Between the shoulder and elbow of a robot arm runs a straight hollow link. This part is its long middle piece.

- An end fitting closes each end. The fittings' shoulders stand 449 mm apart, and each has a 30 mm plug that will be turned to suit this part's inside and bonded into it with epoxy, which carries the load.
- The two fittings must sit in line and at the same angle about the axis, without adjustment.
- The elbow housing next to it is Ø120; the link shouldn't stand out beyond that.
- Three leads, up to 3 mm thick each, pass through the middle.
- Stiffness: a 98 N side load, acting 1342 mm from the shoulder-end face, may sink by 0.35 mm at most through bending of this part.
- Strength: 600 N m, bending or twisting, when a brake grabs.
- Indoors, with coolant mist. 200 a year.

Stiffness decides the section. In 6061-T6, a Ø116 tube with a 5 mm wall has I = 2.69 × 10⁶ mm⁴, and the load sinks by 98 × (1342³ − 893³) / (3 × 69 000 × 2.69 × 10⁶) = 0.30 mm. A Ø100 × 5 tube would give 0.48 mm and fail. Strength is no issue: 600 N m in bending makes 13 MPa.

The tube is ordered drawn to this section, so only the ends are worked. The bore stays as drawn, since the plugs are turned to suit it. Both ends are faced on the lathe to 449 mm. These faces set the fittings square, so they must be parallel.

Each end face has two Ø2 reamed holes, 5.5 mm deep and opposite each other, in the middle of the wall. Pins in them centre and clock the fitting. The holes lie on the same line at both ends, which gives the two fittings the same angle.

The part in FreeCAD (millimetres):

```python
"""Upper arm tube."""

import math
import FreeCAD as App
import Part
from FreeCAD import Vector

UPPER_ARM = 640  # axis 2 to axis 3
UPPER_TUBE_D = 116
TUBE_WALL = 5
COLLAR_LENGTH = 16
END_LENGTH = 8  # the plain ends, from their ports; a hairline stays where they are bonded
TUBE_PIN, TUBE_PIN_L = 2, 10  # a round dowel locates each end, and a diamond pin opposite clocks it
REAM_STOCK, REAM_SHORT = 0.2, 0.5
LARGE_PORT_X = 89
MEDIUM_PORT_X = 78
UPPER_TUBE_L = UPPER_ARM - LARGE_PORT_X - COLLAR_LENGTH - MEDIUM_PORT_X - END_LENGTH
FLIP = App.Placement(Vector(0, 0, 0), App.Rotation(Vector(1, 0, 0), 180))


def sin(degrees):
    return math.sin(math.radians(degrees))


def cos(degrees):
    return math.cos(math.radians(degrees))


def tan(degrees):
    return math.tan(math.radians(degrees))


def polar(r, angle, z=0):
    return Vector(r * cos(angle), r * sin(angle), z)


def circle_of(d, angles, z=0):
    return [App.Placement(polar(d / 2, a, z), App.Rotation()) for a in angles]


def reamed(d, depth):
    """A blind dowel hole down from z = 0, with its pilot hole under it."""
    drill, deep = d - REAM_STOCK, depth + REAM_SHORT
    tip = drill / 2 / tan(70)
    ream = Part.makeCylinder(d / 2, depth, Vector(0, 0, -depth))
    pilot = Part.makeCylinder(drill / 2, deep - depth, Vector(0, 0, -deep))
    point = Part.makeCone(0, drill / 2, tip, Vector(0, 0, -deep - tip))
    return ream.multiFuse([pilot, point]).removeSplitter()


def tube_bore(d):
    return d - 2 * TUBE_WALL


def tube_pins(d, z):
    """The round dowel that centres a bonded end and the diamond pin that clocks it, in the middle of the tube's wall."""
    return circle_of(d - TUBE_WALL, (90, 270), z)


d = UPPER_TUBE_D
length = UPPER_TUBE_L

tube = Part.makeCylinder(d / 2, length).cut(Part.makeCylinder(tube_bore(d) / 2, length))
hole = reamed(TUBE_PIN, TUBE_PIN_L / 2 + 0.5)
for p in [p * FLIP for p in tube_pins(d, 0)] + tube_pins(d, length):
    tube = tube.cut(hole.transformed(p.toMatrix()))

result = tube
Part.show(result)
```
